On a folding rover, each rear hub motor hangs on an arm that swings 180 degrees about an upright pin. Two are needed, for one vehicle. Datum: pin axis at mid-height; x along the arm, z up. The arm's middle plane contains the axis.

- Two hinge lugs, 22 mm high, centred at z = ±51. Each has an M6 thread at x = 33 and a 6 mm dowel at x = 45, with its face 5 mm from the middle plane.
- Between the lugs stands a hinge housing, 76.8 mm high. It reaches 59 mm from the axis within the swing.
- Hub motor at (330, -110): a 72 mm neck passes through the arm; six M4 on an 87 mm circle, the first at 30 degrees. A 12 mm cable boss sits on the neck's edge, 60 degrees below the x direction.
- An 8 mm cable is tied along the arm.
- Wheel loads on even ground: 432 N upward, 110 mm outboard of the plane; 260 N sideways at the ground, 310 mm below the datum; 50 N m of drive torque.

Everything the arm joins lies in one plane, so it can be flat: 10 mm 6061-T6 plate, laser-cut, with the dowel holes reamed afterwards. The lug faces 5 mm off centre suit that thickness. The same piece serves left and right.

Sideways load bends the plate across its thickness, and the root is the weakest place. There a rounded slot 80 mm high, reaching x = 90, lets the hinge housing pass and leaves two tongues of 22 mm. Just beyond the lugs, 260 N x 278 mm on 2 x 22 x 10 mm gives about 99 MPa in bending. The side load's height and the wheel's offset add twist: at worst 260 N x 310 mm + 432 N x 110 mm, or 128 N m. The tongues, 102 mm apart, take it as a pair of 1256 N forces. Over the 38 mm from the lugs to the slot's end, these add about 130 MPa, which makes about 229 MPa in all. The alloy yields at about 275 MPa, so the arm holds on even ground, but a bump that raises the loads by a fifth would bend it for good. For rough ground, cut the same shape from 7075-T6, which yields at about 500 MPa.

The arm is still about 120 mm deep just past the slot, then slopes down to a 100 mm ring round the motor. Its bore is 72.4 mm, with a notch for the cable boss.

Two round holes, 64 and 50 mm, save mass. The webs they leave at the edge are where the cable ties go.

The part in FreeCAD (millimetres):

```python
"""Rear arm."""

import math
import FreeCAD as App
import Part
from FreeCAD import Vector

LEFT, RIGHT = -1, 1
YN = Vector(0, -1, 0)
CLEAR = {3: 3.4, 4: 4.5, 5: 5.5, 6: 6.6, 8: 9}  # ISO 273, medium
LEAD_IN = 0.4
BEAM_Z = 380
DOWEL_D = 6
DOWEL_SLIP = DOWEL_D + 0.1
ARM_T = 10
ARM_ROOT = 16
LUG_H = 22
LEAF_SCREW = 33
LEAF_DOWEL = 45
REAR_ROOT = 124
HUB_Z, REAR_ARM_L, HUB_D, NECK_D, HUB_PCD = 270, 330, 100, 72, 87
REAR_TOP, REAR_BOTTOM = (165, 40, 260), (150, 30, 110)  # where the edge turns, its slope, its radius
REAR_WINDOW, REAR_WEB = (50, 90), 12
CABLE_EXIT = -60
CABLE_BOSS = 12


def polar(r, angle):
    return r * math.cos(math.radians(angle)), r * math.sin(math.radians(angle))


def ring_of(pcd, count, start=0):
    return [polar(pcd / 2, start + 360 * k / count) for k in range(count)]


def round_off(shape, point, radius):
    corner = Vector(point[0], 0, point[1])
    edges = [e for e in shape.Edges if e.CenterOfMass.distanceToPoint(corner) < 1e-3]
    return shape.makeFillet(radius, edges)


def outline(points):
    """Face in x and z; extrudes toward -y."""
    corners = [Vector(x, ARM_T / 2, z) for x, z in points]
    return Part.Face(Part.makePolygon(corners + corners[:1]))


REAR_LUG_Z = (REAR_ROOT - LUG_H) / 2


def through_arm(x, z, d):
    return Part.makeCylinder(d / 2, ARM_T, Vector(x, ARM_T / 2, z), YN)


def reamed(x, z, d):
    lead_in = Part.makeCone(d / 2 + LEAD_IN, d / 2, LEAD_IN, Vector(x, ARM_T / 2, z), YN)
    return through_arm(x, z, d).fuse(lead_in)


def root_holes(lug_z, screws, pin):
    holes = []
    for s in (LEFT, RIGHT):
        holes += [through_arm(x, s * lug_z, CLEAR[6]) for x in screws]
        holes.append(reamed(pin, s * lug_z, DOWEL_SLIP))
    return holes


def along_rear_arm(reach, inward):
    """A point beside the sloping lower edge of a rear arm."""
    (a, b), (c, d) = polar(reach, -REAR_BOTTOM[1]), polar(inward, 90 - REAR_BOTTOM[1])
    return REAR_BOTTOM[0] + a + c, -REAR_ROOT / 2 + b + d


REAR_HUB = (REAR_ARM_L, HUB_Z - BEAM_Z)
REAR_HOLES = [((140, -20), 64), (along_rear_arm(72, 25 + REAR_WEB), 50)]
HUB_SCREWS = [(REAR_HUB[0] + x, REAR_HUB[1] + z) for x, z in ring_of(HUB_PCD, 6, 30)]
REAR_ARM_HOLES = root_holes(REAR_LUG_Z, [LEAF_SCREW], LEAF_DOWEL) + [through_arm(x, z, CLEAR[4]) for x, z in HUB_SCREWS]

top, gap = REAR_ROOT / 2, REAR_ROOT / 2 - LUG_H
neck = (REAR_ARM_L, top - (REAR_ARM_L - REAR_TOP[0]) * math.tan(math.radians(REAR_TOP[1])))

part = outline([
    (ARM_ROOT, top), (REAR_TOP[0], top), neck, REAR_HUB,
    along_rear_arm(180, 0), (REAR_BOTTOM[0], -top), (ARM_ROOT, -top),
]).extrude(YN * ARM_T)
part = round_off(part, (REAR_TOP[0], top), REAR_TOP[2])
part = round_off(part, (REAR_BOTTOM[0], -top), REAR_BOTTOM[2])
part = part.fuse(through_arm(*REAR_HUB, HUB_D)).removeSplitter()

# the bore's seam lies in the cable exit
bore = through_arm(*REAR_HUB, NECK_D + 0.4)
bore.rotate(Vector(REAR_HUB[0], 0, REAR_HUB[1]), YN, CABLE_EXIT + 180)
part = part.cut(bore)
x, z = polar(NECK_D / 2, CABLE_EXIT)
part = part.cut(through_arm(REAR_HUB[0] + x, REAR_HUB[1] + z, CABLE_BOSS + 1))

# window between the lugs, with a round end
end = REAR_WINDOW[1] - gap
start = end - REAR_WINDOW[0]
y = ARM_T / 2
sides = Part.makePolygon([
    Vector(end, y, -gap), Vector(start, y, -gap), Vector(start, y, gap), Vector(end, y, gap),
])
arc = Part.Arc(Vector(end, y, gap), Vector(end + gap, y, 0), Vector(end, y, -gap)).toShape()
window = Part.Face(Part.Wire(sides.Edges + [arc])).extrude(YN * ARM_T)
part = part.cut(window)

for centre, d in REAR_HOLES:
    part = part.cut(through_arm(*centre, d))
for hole in REAR_ARM_HOLES:
    part = part.cut(hole)

result = part.removeSplitter()
Part.show(result)
```
